What's wanted is the cylinder of a miniature oil damper, 30,000 a year. Datum is the shock's upper eye; Z runs toward the lower end.

Above, a cap with an M10 x 0.75 female thread screws on. Its seal floor is at z = 6.5, its threadless core is 9.3 mm across down to 7.7, and its end at 14.5 must stop on the body. An O-ring, 7 x 1 mm, lies on the floor and wants 0.25 mm of squeeze.

Inside runs a piston 6.8 mm across, on a 2.98 mm rod. Extended, its retaining clip reaches z = 35 and must stop there. The stroke is 15 mm, and the chamber holds 1 ml of oil and air. Below that, the rod passes an O-ring, 3 x 1.5 mm, and a guide bush 7 mm across and 3 mm long, held by its press fit. The guide's outer face lies at 41.5, flush.

A coil of 11.2 mm inside diameter slides over the body. Grit is present.

Every surface here is round and several must be concentric, so the body is turned. Aluminium 6061-T6 cuts well and can be anodised against the grit and the rubbing coil.

The cylinder is 7 mm in bore from z = 7.25 to 35, which is 38.5 mm² x 27.75 mm = 1.07 ml. Its floor is the stop for the piston's clip. Thread, cylinder bore and rod passage are cut in one chucking, so the rod passage is true to the cylinder.

The outside is 10.8 mm, 0.2 mm a side within the coil. Where it steps down to the thread, at 14.5 mm, the shoulder stops the cap and leaves the O-ring 0.75 mm. A 9 mm pilot above the thread enters the cap's core.

From the other end come the seal's gland, 5.5 mm across, and the guide's 7 mm seat. The gland leaves the 1.5 mm cord about 1.26 mm, a squeeze of 16%. Both have lead-ins for assembly.

CAD program (build123d, mm):

```python
"""Shock body."""

from build123d import *

EDGE = 0.3  # chamfers and lead-ins of turned pieces
CAP_END = 14.5
BODY_D, BODY_END = 10.8, 41.5
ROD_D = 3
CAP_FLOOR = 6.5
CAP_THREAD = 10
CAP_SEAL, SEAL_SQUEEZE = 1, 0.25  # O-ring 7 x 1
BODY_BORE, BODY_FLOOR, BODY_PILOT, BODY_RELIEF = 7, 35, 9, 1.3
BODY_TOP = CAP_FLOOR + CAP_SEAL - SEAL_SQUEEZE
BODY_THREAD = BODY_TOP + 1.9
GLAND_D = 5.5
GLAND_Z = 36.5
GLAND_LEAD = 0.25
GUIDE_D, GUIDE_L = 7, 3
GUIDE_Z = BODY_END - GUIDE_L
ROD_CLEAR = ROD_D + 0.2

pilot, crest, shell = BODY_PILOT / 2, CAP_THREAD / 2, BODY_D / 2
outside = [(pilot, BODY_TOP), (pilot, BODY_THREAD - 0.5), (crest, BODY_THREAD), (crest, CAP_END - BODY_RELIEF), (pilot, CAP_END - BODY_RELIEF),
           (pilot, CAP_END), (shell, CAP_END), (shell, BODY_END - EDGE), (shell - EDGE, BODY_END)]
inside = [(GUIDE_D / 2 + EDGE, BODY_END), (GUIDE_D / 2, BODY_END - EDGE), (GUIDE_D / 2, GUIDE_Z),
          (GLAND_D / 2 + GLAND_LEAD, GUIDE_Z), (GLAND_D / 2, GUIDE_Z - GLAND_LEAD), (GLAND_D / 2, GLAND_Z), (ROD_CLEAR / 2, GLAND_Z),
          (ROD_CLEAR / 2, BODY_FLOOR), (BODY_BORE / 2, BODY_FLOOR), (BODY_BORE / 2, BODY_TOP + EDGE / 2), (BODY_BORE / 2 + EDGE / 2, BODY_TOP)]
with BuildPart() as body:
    with BuildSketch(Plane.XZ):
        Polygon(*outside, *inside, align=None)
    revolve(axis=Axis.Z)

result = body.part
```
